An installer clears a meter's network settings by pressing a small cap in its front plate, which works a switch behind. 100,000 are needed a year.

- Plate: 1.6 mm thick, with a 3 mm hole. The cap goes in from behind and must not fall out of the front.
- Switch: plunger 2.2 mm in diameter, its tip 1.4 mm behind the plate's back. It clicks after 0.25 mm at 1.6 N and pushes the cap back.
- The switch slides in sideways behind the cap during assembly, and must not snag.
- A light pipe, 1.6 mm in diameter, stands behind the plate with its centre 2.9 mm from the cap's.
- A fingertip must be able to press it fully.

The cap is a 2.8 mm stem with a 3.8 mm flange. The stem has 0.2 mm of play in its hole. The flange is too wide to pass through, yet clears the light pipe by 2.9 - 1.9 - 0.8 = 0.2 mm.

Flange thickness sets the feel: 1.3 mm in a 1.4 mm gap leaves 0.1 mm of free play, so the switch is never held down. The full stroke is 0.35 mm. The stem stands 1.1 mm proud of the plate, so 0.75 mm still shows when a finger has pressed it home.

A 0.7 mm chamfer round the back of the flange lets the switch slide in underneath. It leaves a flat of about 2.35 mm, enough to cover the plunger.

It is injection moulded in PC-ABS V0, parted at the flange, with the gate on the flange's rim, where it stays hidden and cannot rub in the hole. Its stub is trimmed to 0.05 mm or less, because the cap can turn and the light pipe is only 0.2 - 0.1 = 0.1 mm from the rim when the stem sits to that side of its hole.

The part in build123d (millimetres):

```python
"""Reset cap."""

from build123d import *

DRAFT = 1
RIB_DRAFT = 0.5
PLATE_T = 1.6
CAP_D, CAP_PROUD, FLANGE_D, FLANGE_T = 2.8, 1.1, 3.8, 1.3


def circles(diameter, *centres):
    with BuildSketch() as sketch:
        with Locations(*centres or [(0, 0)]):
            Circle(diameter / 2)
    return sketch.sketch


def drafted(profile, start, end, angle=RIB_DRAFT):
    """A profile extruded from one level to another; it narrows on the way."""
    root = Plane((0, 0, start), z_dir=(0, 0, end - start))
    with BuildPart() as prism:
        extrude(Pos(Z=start) * profile, abs(end - start), root.z_dir)
        draft([f for f in prism.faces() if abs(f.normal_at().Z) < 0.5], root, angle)
    return prism.part


with BuildPart() as cap:
    with BuildSketch():
        Circle(CAP_D / 2)
    extrude(amount=PLATE_T + CAP_PROUD, taper=RIB_DRAFT)
    fillet(cap.edges().sort_by(Axis.Z)[-1], 0.2)
    add(drafted(circles(FLANGE_D), 0, -FLANGE_T, DRAFT))
    chamfer(cap.faces().sort_by(Axis.Z)[0].edges(), 0.7)  # lead-in for the switch, which slides in behind it

result = cap.part
```
